A laser scanner stands out through the front skirt of a driverless truck and needs a shield around its upper part. Distances run forward from the skirt's face, sideways from the centre line and up from the floor.
- The skirt is painted sheet steel with an opening 120 mm wide.
- The scanner is 102 mm wide and reaches 60 mm forward.
- It looks out below height 140; the shield must end there.
- Its display, from 2 to 20 mm sideways and from height 140 to 196, stands 61 mm forward and must stay readable.
- A separate 3 mm plate will close the top, with its underside at height 277, cut to the shield's outline.
- It takes knocks from trolleys and feet, and may stand out 75 mm at most.
- 100 a year.

Three sides around the scanner call for a U of sheet steel, bent from one blank and welded to the skirt by its two rear edges. Sheet of 3.04 mm S235 bends easily and stands up to a kick.

The U is 164 mm wide, which covers the skirt's opening with 22 mm to spare on each side. It stands 65 mm proud, so its inner face clears the display by 1 mm and the scanner's body by 2 mm. It is 137 mm high, from the edge of the scanner's view up to the closing plate.

A window 60 mm wide is cut in the front, up to height 204. It is open at the lower edge, since the display begins right there, and is centred, so the blank has no left or right. Both bends have the sheet's thickness as inside radius, which gives a rounded corner of 6 mm outside.

CAD program (CadQuery, mm):

```python
"""Upper nose. Forward is -y, and the skirt's face lies at y = -25; z = 0 is the floor."""

import cadquery as cq

T3 = 3.04
FRONT = -25
DECK = 280
NOSE_HALF = 82
NOSE_Y = -90
SCAN_SLOT = (108, 140)

height = DECK - T3 - SCAN_SLOT[1]

inside = (
    cq.Workplane("XY", origin=(0, NOSE_Y + T3, SCAN_SLOT[1]))
    .box(2 * (NOSE_HALF - T3), FRONT - NOSE_Y - T3, height, centered=(True, False, False))
    .edges("|Z and <Y")
    .fillet(T3)
)

# the scanner's display
display = (
    cq.Workplane("XZ", origin=(0, NOSE_Y + 5, 0))
    .center(0, (SCAN_SLOT[0] + 204) / 2)
    .rect(60, 204 - SCAN_SLOT[0])
    .extrude(10)
    .edges("|Y")
    .fillet(4)
)

nose = (
    cq.Workplane("XY", origin=(0, NOSE_Y, SCAN_SLOT[1]))
    .box(2 * NOSE_HALF, FRONT - NOSE_Y, height, centered=(True, False, False))
    .edges("|Z and <Y")
    .fillet(2 * T3)
    .cut(inside)
    .cut(display)
)

result = nose
```
